This button starts and stops the cleaning on a household window cleaning robot. Heights are measured up from the top of the switch's knob, on the button's axis.

- The knob is 3.5 mm across. It travels 0.25 mm and needs 3.5 N.
- The button moves in a round sleeve of the housing: bore 14.2 mm, outside 17.1 mm, lower edge at 1.4 mm.
- The housing's top lies at 5.2 mm on the axis. It falls at 8° and is crowned across the fall with a radius of 400 mm. The button must lie flush with it and stay in line.
- The sleeve's lower edge has a notch 2.5 mm wide and 1.3 mm high, on the right when you look down the slope.
- It is fitted from below and must not come out at the top.
- Below the sleeve there is room 20 mm across.
- Fingers may be wet.
- 100,000 a year.

The sloping top means that the button may not turn, and the open sleeve means that it needs a stop. One ABS injection moulding does both.

The cap is 13.6 mm across, which leaves 0.3 mm all round in the 14.2 mm bore. A 16.4 mm flange under the sleeve keeps it captive. The flange sits 0.4 mm below the sleeve's edge, so the button rests on the switch and not on the housing. A key 2 mm wide stands in the notch with 0.25 mm on each side, and stays in it through the whole 0.25 mm of travel. Nothing seals the gap round the cap: water from wet fingers can creep through it and drip off the 16.4 mm flange on to the switch's board. The board's designer is therefore asked for a coat of lacquer on a circle of 20 mm round the button's axis, over the switch's soldered legs but with the switch itself masked, so that its knob stays free.

The cap is hollow, with a side wall of 1.3 mm at the foot and a top of 1.5 mm, to avoid sink marks on the visible face. A post in the middle, 2.6 mm across at its end, presses the knob. A solid post would be 2.7 mm thick where it meets the 1.5 mm top; ABS allows about 0.9 mm there, so it would leave a sink mark in the middle of the face. The post therefore has a 1.3 mm hole from below, up to the underside of the top, which leaves it a wall of about 0.7 mm. The top follows the housing's slope and crown, and its edge is rounded by 0.4 mm.

The part in build123d (millimetres):

```python
"""Start button, drawn in its place in the robot: its axis stands at x = 0, y = 102, the top of the switch's knob lies at z = 59.5, and the housing's top falls toward +y."""

import functools
import math
from build123d import *

DRAFT = 0.7  # degrees, on ribs, bosses and inner walls
SHELL_L = 267
SHELL_W = 131
TOP_Z = 76
ROOF_SLOPE = 0.145
CREST = 28
CROWN_R = 400
START_Y = 102
BUTTON_D = 13.6
SLEEVE_Z, SLEEVE_WALL, KEY_W, BUTTON_FLOAT = 60.9, 1.4, 2, 0.4  # guides of the buttons
BOARD_T = 1.6
SMALL_Z = 52.9
SWITCH_H = 5


def drafted(sketch, z0, z1, angle=DRAFT):
    """The sketch drawn from z0 to z1, narrowing on the way."""
    solids = [Solid.extrude_taper(f if f.normal_at().Z > 0 else -f, (0, 0, abs(z1 - z0)), angle) for f in sketch.faces()]
    return [Pos(0, 0, z0) * (s if z1 > z0 else s.mirror(Plane.XY)) for s in solids]


def peg(at, d, z0, z1, angle=DRAFT):
    """A boss or a cored hole, d across at z0, narrowing toward z1."""
    high = abs(z1 - z0)
    return Solid.make_cone(d / 2, d / 2 - high * math.tan(math.radians(angle)), high, Plane((*at, z0), z_dir=(0, 0, z1 - z0)))


def pin(at, d, z0, z1):
    """A plain round."""
    return Solid.make_cylinder(d / 2, abs(z1 - z0), Plane((*at, min(z0, z1))))


def rib(x0, x1, y0, y1, z0, z1, angle=DRAFT):
    """A block that narrows from z0 toward z1."""
    return drafted(Pos((x0 + x1) / 2, (y0 + y1) / 2) * Face.make_rect(abs(x1 - x0), abs(y1 - y0)), z0, z1, angle)[0]


def roof(y):
    """Height of the top on the centre line."""
    return TOP_Z - ROOF_SLOPE * (math.hypot(y, CREST) - CREST)


@functools.cache
def crown(inset):
    """All that lies under the top face, lowered by inset."""
    reach, half = SHELL_L / 2 + 6, SHELL_W / 2 + 6
    with BuildPart() as under:
        for y in (reach * k / 7 for k in range(-7, 8)):
            with BuildSketch(Plane.XZ.offset(-y)):
                with BuildLine():
                    top, fall = roof(y) - inset, half * half / (2 * CROWN_R)
                    arch = Bezier((-half, top - fall), (0, top + fall), (half, top - fall))
                    Polyline(arch @ 1, (half, -1), (-half, -1), arch @ 0)
                make_face()
        loft()
    return under.part


SMALL_TOP_Z = SMALL_Z + BOARD_T
SWITCH_TOP_Z = SMALL_TOP_Z + SWITCH_H
y = START_Y

flange_z = SLEEVE_Z - BUTTON_FLOAT
with BuildPart() as room:
    add(peg((0, y), BUTTON_D - 2.6, SWITCH_TOP_Z, TOP_Z))
    add(crown(1.5), mode=Mode.INTERSECT)
    add(peg((0, y), 3, TOP_Z, SWITCH_TOP_Z), mode=Mode.SUBTRACT)
    fillet(room.faces().sort_by(Axis.Z)[-1].outer_wire().edges(), 0.4)
with BuildPart() as cap:
    add(peg((0, y), BUTTON_D, flange_z, TOP_Z, 0.5))
    add(crown(0), mode=Mode.INTERSECT)
    fillet(cap.faces().sort_by(Axis.Z)[-1].edges(), 0.4)
    add(pin((0, y), BUTTON_D + 2 * SLEEVE_WALL, SWITCH_TOP_Z, flange_z))
    add(rib(0, BUTTON_D / 2 + SLEEVE_WALL - 0.2, y - KEY_W / 2, y + KEY_W / 2, flange_z, SLEEVE_Z + 0.8))
    add(room.part, mode=Mode.SUBTRACT)
    add(peg((0, y), 1.3, SWITCH_TOP_Z, roof(y) - 1.5), mode=Mode.SUBTRACT)  # cores the post, against a sink mark in the top

result = cap.part
```
